The motor end of a drone's arm needs a cover in two halves; this is the left one, y ≥ 0. Datum: rotor axis crossing the arm tube's axis, x outward, z up. It keeps mud and crops off, and carries no flight load.

- Tube: 50 mm, arriving from −x.
- Metal mount inside: x −110 to 40, up to y 38 and z 31, with jaws down to z −41. One M4 thread at x −36, y 38, z 26.
- Motor base: stands on z 31, 88 mm across up to z 40 and up to 104 mm higher up; above z 50 a 137 mm can spins.
- Controller: on z 31, x −125 to −73, y up to 41; it needs open air.
- Three clamp bolts at x −90, −37 and 17, z −35, must stay reachable.
- On rear arms, two plates, 38 mm across the pair, hang from the jaws between x −45 and 56; a 10 mm hose and a 4 mm lead come down between them, at x 44 and 50.
- Another arm passes below z −45. Water must run out.
- Sun, spray; 2,000 a year, one shape for front and rear.

Sun calls for ASA, and the faceted hollow shape for injection moulding. ASA bears diluted spray, but the aromatic solvents in some concentrates can craze it, so spills must be rinsed off at once. The wall is 2.5 mm, with 1.8 mm round the screw's well and 3.5 mm in the collar. The halves part on the arm's middle plane, so each leaves its mould sideways, and the large faces along that direction lean by 2.5°. The end wall's top edge is 42 mm long and would drag in the mould if it were level, so it falls from z 30.5 by 1° toward the parting, 0.7 mm in all.

One screw holds the half to the mount. It sits in a deep well that brings the wall in to y 38, so a short screw reaches the thread. A plain cut above z 30.5 would leave a skin of only 0.2 mm over the screw's head, too thin to mould soundly, so the cut spares the well, whose top at z 32 clears the motor's base by 6 mm. At the inner end a collar with a 51 mm bore closes round the tube and keeps the shell in line.

Round the well, the top is cut away above z 30.5: a round opening of 108 mm for the motor's base, and a bay for the controller, which stands in the air.

Below, the floor is open along the jaws. Water drains there, and the rear arms' plates, hose and lead hang through, so one mould serves both ends of the aircraft. Three notches in the side let a key reach the clamp bolts. The lowest points are at z −41, 4 mm above the passing arm.

CAD program (CadQuery, mm):

```python
"""Left pod shell."""

from math import cos, radians, sin, tan
import cadquery as cq

CLEAR = {3: 3.4, 4: 4.5, 5: 5.5, 6: 6.6}


def polar(radius, angle):
    return cq.Vector(radius * cos(radians(angle)), radius * sin(radians(angle)), 0)


TUBE_D = 50
MOUNT_FROM = -110
DECK_Z = 31
DECK_HALF = 38
JAW_END = -41
JAW_BOLTS = (17, -37, -90)
JAW_BOLT_Z = -35
SHELL_SCREW, SHELL_WALL = (-36, 26), 2.5
POD_BELLY = JAW_END  # 4 above the other arm that passes below
POD_SIDE = [(-71, 47), (70, 47), (92, 24), (92, 0), (75, POD_BELLY), (-71, POD_BELLY), (-71, 47)]
POD_PLAN = [(92, 22), (70, 52), (28, 68), (-28, 68), (-71, 46)]
NECK_SIDE = [(-45, 36), (-129, 36), (-129, 3), (-116, POD_BELLY), (-45, POD_BELLY), (-45, 36)]
NECK_FRONT = [(45, 36), (45, -12), (34, POD_BELLY)]
POD_COLLAR = (58, -133)  # round the tube: diameter and end
DRAFT = 2.5

ALONG_X = cq.Vector(1, 0, 0)
ALONG_Y = cq.Vector(0, 1, 0)


def facet(a, b, c, inside):
    """The plane through three points, facing away from inside: a point and a normal."""
    a, b, c, inside = (cq.Vector(p) for p in (a, b, c, inside))
    normal = (b - a).cross(c - a).normalized()
    return a, normal if normal.dot(a - inside) > 0 else normal * -1


def strip(points, way, inside, lean):
    way = cq.Vector(way)
    flats = [facet(a, b, cq.Vector(a) + way, inside) for a, b in zip(points, points[1:])]
    return [(origin, (normal + way * tan(radians(lean))).normalized()) for origin, normal in flats]


def side_facets(points, inside, lean=0, y=0):
    return strip([(x, y, z) for x, z in points], (0, 1, 0), inside, lean)


def plan_facets(points, inside, lean=0, z=0):
    return strip([(x, y, z) for x, y in points], (0, 0, 1), inside, lean)


def front_facets(points, inside):
    return strip([(0, y, z) for y, z in points], (1, 0, 0), inside, 0)


def beyond(origin, normal):
    """All that lies on the outer side of a plane."""
    return cq.Solid.makeCylinder(3000, 3000, origin, normal)


def faceted(facets, radius, wall=0):
    """A body inside its facets, with every outer edge rounded; with wall, the room within it."""
    core = cq.Workplane("XY").box(2000, 2000, 2000)
    for origin, normal in facets:
        core = core.cut(beyond(origin - normal * radius, normal))
    layer = core.solids().val().shell([], radius - wall)
    skin = max(layer.Shells(), key=lambda shell: shell.Area())
    return cq.Workplane(obj=cq.Solid.makeSolid(skin))


def pod_body(wall=0):
    """The left half of the pod, running on past its parting at y = 0."""
    mid, neck_mid = (0, 10, 0), (-90, 10, 0)
    behind = [(cq.Vector(0, -12, 0), cq.Vector(0, -1, 0))]
    head = side_facets(POD_SIDE, mid, DRAFT) + plan_facets(POD_PLAN, mid)
    head += front_facets([(68, 27), (60, 47)], mid) + front_facets([(68, -17), (42, POD_BELLY)], mid)
    head += [
        facet(*corners, mid)
        for corners in (
            ((92, 22, 23), (70, 52, 25), (66, 26, 47)),
            ((70, 52, 25), (28, 68, 27), (26, 59, 47)),
            ((-28, 68, 27), (-71, 46, 30), (-26, 60, 47)),
            ((92, 22, 0), (70, 52, -9), (73, 19, POD_BELLY)),
            ((70, 52, -9), (28, 68, -17), (26, 42, POD_BELLY)),
            ((-28, 68, -17), (-71, 46, -12), (-26, 42, POD_BELLY)),
        )
    ]
    neck = side_facets(NECK_SIDE, neck_mid, DRAFT) + front_facets(NECK_FRONT, neck_mid)
    return faceted(head + behind, 5, wall).union(faceted(neck + behind, 5, wall))


SHELL_WELL = cq.Vector(SHELL_SCREW[0], DECK_HALF, SHELL_SCREW[1])
COLLAR_END = cq.Vector(POD_COLLAR[1], 0, 0)


def pod_form():
    """The outside of the left shell, with the well of its screw."""
    return (
        pod_body()
        .union(cq.Workplane(obj=cq.Solid.makeCylinder(POD_COLLAR[0] / 2, 16, COLLAR_END, ALONG_X)))
        .cut(beyond(COLLAR_END, polar(1, -3) * -1))  # draft on the collar's end
        .cut(cq.Solid.makeCone(4.3, 5.2, 32, SHELL_WELL + ALONG_Y * SHELL_WALL, ALONG_Y))
        .cut(beyond(cq.Vector(0, 0, 0), ALONG_Y * -1))
    )


def make_left_pod_shell():
    # the motor stands out of the top
    motor = cq.Workplane("XY", origin=(0, 0, DECK_Z - 0.5)).circle(54).extrude(20)
    # so does the controller; the end wall's edge falls 1 degree toward the parting
    bay = (
        cq.Workplane("YZ", origin=(POD_COLLAR[1], 0, 0))
        .polyline([(-3, DECK_Z - 1.3), (42, DECK_Z - 0.5), (42, DECK_Z + 20), (-3, DECK_Z + 20)])
        .close()
        .extrude(-20 - POD_COLLAR[1])
    )
    # the screw's well stays whole in room and openings
    room = (
        pod_body(SHELL_WALL)
        .union(motor)
        .union(bay)
        .cut(cq.Solid.makeCone(6, 7, 34, SHELL_WELL, ALONG_Y))
    )

    part = (
        pod_form()
        .cut(room)
        .cut(cq.Solid.makeCylinder(CLEAR[4] / 2, 8, SHELL_WELL - ALONG_Y * 4, ALONG_Y))
        .cut(cq.Solid.makeCylinder(TUBE_D / 2 + 0.5, 24, COLLAR_END, ALONG_X))
    )

    # drain; the jaws and the rear arms' plates, hose and lead hang through it
    drain = (
        cq.Workplane("XY", origin=(0, 0, -50))
        .polyline([(MOUNT_FROM - 1.5, -5), (65, -5), (64, 21), (MOUNT_FROM - 1, 21)])
        .close()
        .extrude(16)
    )
    belly = (
        cq.Workplane("XZ", origin=(0, -2, 0))
        .polyline([(-104, -55), (30, -55), (24, POD_BELLY + 6.5), (-100, POD_BELLY + 6.5)])
        .close()
        .extrude(-70, taper=1)
    )
    part = part.cut(drain).cut(belly)

    for x in JAW_BOLTS:  # the pinch bolts are reached from outside
        part = part.cut(cq.Solid.makeCone(7, 5.6, 70, cq.Vector(x, -2, JAW_BOLT_Z - 1), ALONG_Y))
    return part


result = make_left_pod_shell()
```
